- Needed: 10,000 a year, to close the underside of a freezable, water-filled bench chiller for good and to be what it stands on.
- Heights are from the bench, positions from the centre.
- Shell above, PP copolymer: a groove opens downward at 2.5 mm, 1.5 mm wide, 3 mm deep, 135.9 x 78.5 mm outside, outer corners 11.1 mm. Inside it the shell is open over 129.7 x 72.3 mm.
- Two keels hang from the shell at X ±30, each 44 x 1.6 mm, tips at 6.2 mm. They can hold this part's middle.
- Plug, pressed in from below at the centre after filling: shank 8.5 mm across, 3 mm long; head 13 mm across, 1.5 mm thick. It must never touch the bench.
- Stacking: the rim of the chiller below is 121 x 61 mm, corners 9 mm, widening downward by 10° at the ends and 12° at the sides.
- Freezing water presses with 0.4 bar, at down to -20 °C.

This plate has to seal, stand and stack. I mould it in the shell's own PP copolymer so that the two can be welded ultrasonically.

A continuous tongue, 2.0 mm wide at the groove's mouth, overlaps the groove by 0.25 mm on each face and enters 2.3 mm, which leaves 0.7 mm for flash. The plate inside it stops on the groove's inner wall. Directly below, a 0.5 mm foot takes the horn and then the bench.

The middle is a raised 2 mm panel. Its underside is a 3 mm deep recess that takes the lower chiller's rim with 0.4 mm of play a side. On top, two sockets with slots 1.1 mm wide grip the 1.6 mm keels, so the pressure can't bulge the full 72 mm span.

The 8 mm port sits between them in a collar that points down. Its face is 2.5 mm above the bench, which leaves 1 mm under the plug's head. A shallow counterbore catches flash.

The part in build123d (millimetres):

```python
"""Base."""

from math import radians, tan
from build123d import *

HEIGHT = 43
FLANGE_TOP = 7
WALL = 2
DRAFT = 2
FIT_DRAFT = 1
FIT_SLOPE = tan(radians(FIT_DRAFT))
EDGE_BLEND = 0.5
RIM_L, RIM_W, SKIRT_LEAN, SKIRT_R = 121, 61, (10, 12), (10, 9)
SHEAR, TONGUE_H, LEAD, TRAP = 0.25, 2.3, 0.4, 0.7  # overlap a face, depth of entry, lead-in, room for the flash
GROOVE_IN = 1.6
GROOVE_W, GROOVE_H = WALL - 2 * SHEAR, TONGUE_H + TRAP
FOOT, FOOT_SLOPE = 0.5, 8  # under the base's tongue: it takes the horn and thickens the plate toward the weld
CEILING, STACK_PLAY, STEP_BLEND = 3.5, 0.4, 1
PANEL_TOP = CEILING + WALL
KEEL_L, KEEL_T, KEEL_X, SOCKET_WALL = 44, 1.6, 30, 1.3
PORT_D = 8
PORT_TRAP = 1.2
COLLAR_D = 14
PORT_Z = PANEL_TOP - GROOVE_H  # the collar points outward, so it stays dry while the shell is filled upside down


def outline(z, *steps):
    """The chamber's outline at the flange, larger all round by a step, at height z; two steps give the ring between them."""
    length, width = (s + 2 * ((HEIGHT - FLANGE_TOP) * tan(radians(a)) - WALL) for s, a in zip((RIM_L, RIM_W), SKIRT_LEAN))
    with BuildSketch(Plane.XY.offset(z)) as shape:
        for step, mode in zip(steps, (Mode.ADD, Mode.SUBTRACT)):
            RectangleRounded(length + 2 * step, width + 2 * step, SKIRT_R[0] - WALL + step, mode=mode)
    return shape.sketch


def keels(z, grow):
    """The outlines of both keels at height z, larger all round by grow."""
    with BuildSketch(Plane.XY.offset(z)) as shape, GridLocations(2 * KEEL_X, 0, 2, 1):
        SlotOverall(KEEL_L + 2 * grow, KEEL_T + 2 * grow)
    return shape.sketch


def recess(grow):
    """The room for the rim of the chiller below, larger all round by grow."""
    with BuildPart() as block:
        with BuildSketch(Plane.XY.offset(CEILING + grow)):
            RectangleRounded(RIM_L + 2 * (STACK_PLAY + grow), RIM_W + 2 * (STACK_PLAY + grow), SKIRT_R[1] + grow)
        extrude(amount=FOOT - CEILING, taper=-SKIRT_LEAN[1])
        fillet(block.edges().group_by(Axis.Z)[-1], EDGE_BLEND + grow / 2)
    return block.part

spread = SHEAR + WALL * FIT_SLOPE
rim = (GROOVE_IN + GROOVE_W + spread, GROOVE_IN - spread)
with BuildPart() as base:
    extrude(outline(FOOT, *rim), WALL + TONGUE_H, taper=FIT_DRAFT)  # the tongue
    chamfer(base.edges().group_by(Axis.Z)[-1], LEAD)
    extrude(outline(FOOT, GROOVE_IN), WALL)
    extrude(outline(FOOT, rim[0]), -FOOT, taper=DRAFT)  # the foot
    extrude(outline(0, GROOVE_IN), FOOT, taper=90 - FOOT_SLOPE, mode=Mode.SUBTRACT)
    add(recess(WALL))
    fillet(base.edges(Select.LAST).group_by(Axis.Z)[0], EDGE_BLEND)
    add(recess(0), mode=Mode.SUBTRACT)
    fillet(base.edges(Select.LAST).group_by(Axis.Z)[0], STEP_BLEND)
    extrude(keels(PANEL_TOP, SOCKET_WALL), GROOVE_H, taper=FIT_DRAFT)  # the sockets
    fillet(base.edges(Select.LAST).group_by(Axis.Z)[0], EDGE_BLEND)
    extrude(keels(PANEL_TOP, -SHEAR), GROOVE_H, taper=-FIT_DRAFT, mode=Mode.SUBTRACT)
    chamfer(base.edges(Select.LAST).group_by(Axis.Z)[-1], LEAD)
    with BuildSketch(Plane.XY.offset(CEILING)):  # the port's collar
        Circle(COLLAR_D / 2)
    extrude(amount=PORT_Z - CEILING, taper=DRAFT)
    fillet(base.edges(Select.LAST).sort_by(Axis.Z)[-1], EDGE_BLEND)
    for radius, depth in ((PORT_D / 2, GROOVE_H), (PORT_D / 2 + PORT_TRAP, TRAP)):
        with BuildSketch(Plane.XY.offset(PORT_Z)):
            Circle(radius)
        extrude(amount=depth, taper=FIT_DRAFT, mode=Mode.SUBTRACT)

result = base.part
```
